On a robot's starboard side, a thruster's duct hangs from a link and a parallel guide rod. This part joins both to the top of the duct's saddle. Positions in mm: outboard of the duct's axis, aft of its mouth, up from the saddle.

- Saddle: a flat 20 wide and 110 long, with M4 screws passing down through it at (0, 22) and (0, 44).
- Link pin, M6, at 14 inboard, 36 aft. Guide pin, M6, at 2 outboard, 10 aft. Both bars have eyes of 11 radius, which turn from 13.2 up.
- In a knock on the duct's outer rim, each pin takes up to about 500 N sideways.
- A 22 mm wheel runs on an M4 shoulder screw, 38 aft and 21 up, outside a face 20 outboard.
- On the same face, 11 aft and 21 up, an M6 x 12 bolt for an earthing clamp, with a 6 mm thick collar under its head.
- In oil; 20 a year.

Two jobs meet here at right angles: pins that stand up and a wheel that faces outboard. So the lug is an L, milled from one piece of 6061-T6.

The base is 12 mm thick, which gives both M6 pins a full thread and keeps its top 1.2 mm under the turning eyes. A tongue reaches 25 mm inboard and leaves 8 mm of metal beyond the link pin's thread. Two countersunk M4 screws hold the base, their heads sunk below the bars.

The upright wall has to miss the guide rod's eye, which reaches 2 + 11 = 13 mm outboard. Its inner face is at 14 and its outer one at 20, so it is 6 mm thick. It rises into two lobes of 11 mm radius, the wheel's own size. The aft one is tapped M4 for the shoulder screw, the fore one M6 for the earthing bolt. The collar leaves that bolt 12 - 6 = 6 mm of reach, so its tip ends flush with the inner face, 1 mm short of the guide rod's eye; without the collar it would jam the rod.

The part in CadQuery (millimetres):

```python
"""Starboard lug: the port one mirrored, so that outboard is -x."""

import cadquery as cq

CLEAR = {3: 3.4, 4: 4.5, 5: 5.5, 6: 6.6, 10: 11}
SINK = 2.24  # head of an ISO 10642 screw, in diameters
PAD_SCREW_Z = (22, 44, 66, 88)
HIGH_SADDLE_R = 92
GUIDE_OFFSET, PIVOT = (16, -26), (-14, 36)  # the pivot lies inboard and aft of the duct's mouth by so much
GUIDE_PIVOT = (PIVOT[0] + GUIDE_OFFSET[0], PIVOT[1] + GUIDE_OFFSET[1])
LUG_T = 12
LUG_WALL = (14, 20)
FENDER_D = 22
FENDER_V = (11, 38)
FENDER_W = 113


def prism(points, height):
    """Extrudes a polygon from the XY plane; a third number rounds that corner."""
    body = cq.Workplane("XY").polyline([p[:2] for p in points]).close().extrude(height)
    for x, y, radius in [p for p in points if len(p) > 2]:
        corner = cq.selectors.NearestToPointSelector((x, y, height / 2))
        body = body.edges("|Z").edges(corner).fillet(radius)
    return body


def make_port_lug():
    """x outboard, y aft of the duct's mouth, z up from the saddle."""
    inner, outer = LUG_WALL
    axle = FENDER_W - HIGH_SADDLE_R
    v0, v1, r = FENDER_V[0] - FENDER_D / 2, FENDER_V[1] + FENDER_D / 2 + 4, FENDER_D / 2
    plate = prism(
        [(-10, v0, 2), (outer, v0), (outer, v1), (-10, v1, 10), (-25, 44, 8), (-25, 28, 8), (-10, 19, 8)],
        LUG_T,
    )
    wall = (
        cq.Workplane("YZ", origin=(inner, 0, 0))
        .moveTo(v0, 0)
        .lineTo(v1 - 4, 0)
        .lineTo(v1 - 4, axle)
        .threePointArc((FENDER_V[1], axle + r), (FENDER_V[1] - r, axle))
        .lineTo(FENDER_V[0] + r, axle)
        .threePointArc((FENDER_V[0], axle + r), (v0, axle))
        .close()
        .extrude(outer - inner)
        .edges("|X")
        .edges(cq.selectors.BoxSelector((inner, FENDER_V[0], axle - 1), (outer, FENDER_V[1], axle + 1)))
        .fillet(2.2)
    )
    lug = plate.union(wall)

    outboard = cq.Workplane("YZ", origin=(outer, 0, 0))
    for v, d in zip(FENDER_V, (6, 4)):
        lug = lug.copyWorkplane(outboard).pushPoints([(v, axle)]).hole(d, outer - inner)

    top = cq.Workplane("XY", origin=(0, 0, LUG_T))
    lug = lug.copyWorkplane(top).pushPoints([PIVOT, GUIDE_PIVOT]).hole(6, LUG_T)
    return (
        lug.copyWorkplane(top)
        .pushPoints([(0, v) for v in PAD_SCREW_Z[:2]])
        .cskHole(CLEAR[4], SINK * 4, 90, LUG_T)
    )


result = make_port_lug().mirror("YZ")
```
